The chemical tank of a spraying drone has a filler neck 214 by 100 mm outside, with 30 mm corner radii and its top edge rounded by 8.5 mm, and needs a cover that lifts off by hand. A hollow rubber seal, 6 mm high, is glued under the cover on a loop of 187 by 73 mm; on the neck's top face it should be squeezed to 4.5 mm, which takes 75 N in all. Two spring clips at the neck's short ends pull down on an edge 13.5 mm below that face, between 112 and 114 mm from the middle. Pumps draw up to 24 L/min, so air must enter through a push-in valve made for a 12 mm hole in a 3 mm wall. Sun and pesticide will be on it for years; 300 are wanted annually.

Sun and splashes point to ASA, and a shallow cap with an even 3 mm wall suits injection moulding.

The ceiling lies 4.5 mm above the neck's face when the lid is shut, which gives the seal its squeeze. The skirt reaches 24 mm down from the top. Inside it is 217 by 103 mm at its mouth and draws in by 1.5° of draft, so about 1 mm is still free at the neck's top edge, and the lid drops on without jamming.

A bead, 3 mm high and 3 mm proud, runs round the skirt's lower edge. It gives the two clips their hold at the right height and stiffens the rim between them. It goes all round, so the lid also fits turned end for end.

The valve's 12 mm hole is in the middle. The outer top edge is rounded by 11 mm.

The model, in CadQuery:

```python
"""Lid. Origin in the middle of its top, 7.5 above the neck's top face when shut; z points up."""

import cadquery as cq

NECK = (214, 100, 30)
LID_T = 3
LID_SKIRT = 24


def oblong(w, h, r):
    return cq.Sketch().rect(w, h).vertices().fillet(r)


LID_SIZE = (NECK[0] + 2 * LID_T + 3, NECK[1] + 2 * LID_T + 3, NECK[2] + LID_T + 1.5)
LID_BEAD = 3


def lid_skin(inset=0):
    w, h, r = LID_SIZE
    base = cq.Workplane("XY", origin=(0, 0, -LID_SKIRT))
    skin = (
        base.placeSketch(oblong(w - 2 * inset, h - 2 * inset, r - inset))
        .extrude(LID_SKIRT - inset, taper=1.5)
        .faces(">Z")
        .edges()
        .fillet(11 - inset)
    )
    if not inset:
        bead = (
            cq.Workplane("XY", origin=(0, 0, -LID_SKIRT))
            .placeSketch(oblong(w + 2 * LID_BEAD, h + 2 * LID_BEAD, r + LID_BEAD))
            .extrude(3, taper=1)
        )
        skin = skin.union(bead)
    return skin


lid = lid_skin().cut(lid_skin(LID_T))
lid = lid.cut(cq.Workplane("XY").circle(12 / 2).extrude(-LID_SKIRT))  # breather

result = lid
```
